- Hangs a robot manipulator from a laboratory gantry.
- Above: the gantry's flat face, with four M8 slot nuts on a 110 mm square. The part lies flat against it, so nothing may stand proud.
- Below, on the same centre and square to it: an adapter box, 96 mm square with 10 mm corner radii and an open top that this part closes. It has four M5 threads on a 78 mm square, 13 mm deep.
- The M8 screws go in from below, beside the mounted box.
- Load: 200 N hanging, with a tilting moment of 110 N m in any direction.
- Indoors, dry.
- 20 a year.

The part is flat, so I laser-cut it from 8 mm 6061 and only drill and countersink the adapter's four holes. The M5 heads lie 0.2 mm below the top face, clear of the gantry.

The outline is 130 mm square. The M8 holes stand 14 mm outside the box's rounded corners, which leaves room for a screw head and a key. Between the corners nothing is loaded, so a 76 mm wide bay on each side cuts back to the box's edge and saves about 110 g.

That leaves four ears. With the tilt along a diagonal, one bolt takes 110 / 0.156 = 707 N, plus 50 N of weight. Over the 22.6 mm to the adapter's screw, on a section 27 mm wide less an 11 mm countersink, that bends the 8 mm plate at about 100 MPa, well below what 6061-T6 yields at.

The model, in OpenSCAD:

```openscad
// Gantry plate.

$fn = 96;
eps = 0.1;

CLEAR = [[2, 2.2], [2.5, 2.9], [3, 3.4], [4, 4.5], [5, 5.5], [8, 9]];
ADAPTER_W = 96;
ADAPTER_SCREWS = 78;
GANTRY_PLATE = [130, 8];  // for M8 slot nuts
GANTRY_HOLES = 110;
GANTRY_BAY = 76;

side = GANTRY_PLATE[0];
thickness = GANTRY_PLATE[1];

function clear(d) = lookup(d, CLEAR);

module rounded_square(size, r) {
    offset(r = r) square(size - 2 * r, center = true);
}

module at_corners(spacing) {
    for (x = [-1, 1], y = [-1, 1])
        translate([x * spacing / 2, y * spacing / 2, 0]) children();
}

// Room for an ISO 10642 screw whose head ends at z = 0.
module countersink(d, depth, above = 0.4) {
    head = 2.24 * d;
    rotate_extrude()
        polygon([
            [0, above],
            [head / 2 + above, above],
            [clear(d) / 2, (clear(d) - head) / 2],
            [clear(d) / 2, -depth],
            [0, -depth]
        ]);
}

difference() {
    linear_extrude(thickness)
        difference() {
            rounded_square(side, 10);
            for (a = [0 : 90 : 270])
                rotate(a) translate([(ADAPTER_W + GANTRY_BAY) / 2, 0])
                    rounded_square(GANTRY_BAY, 12);
        }
    at_corners(GANTRY_HOLES)
        translate([0, 0, -eps]) cylinder(d = clear(8), h = thickness + 2 * eps);
    translate([0, 0, thickness - 0.2])
        at_corners(ADAPTER_SCREWS) countersink(5, thickness);
}
```
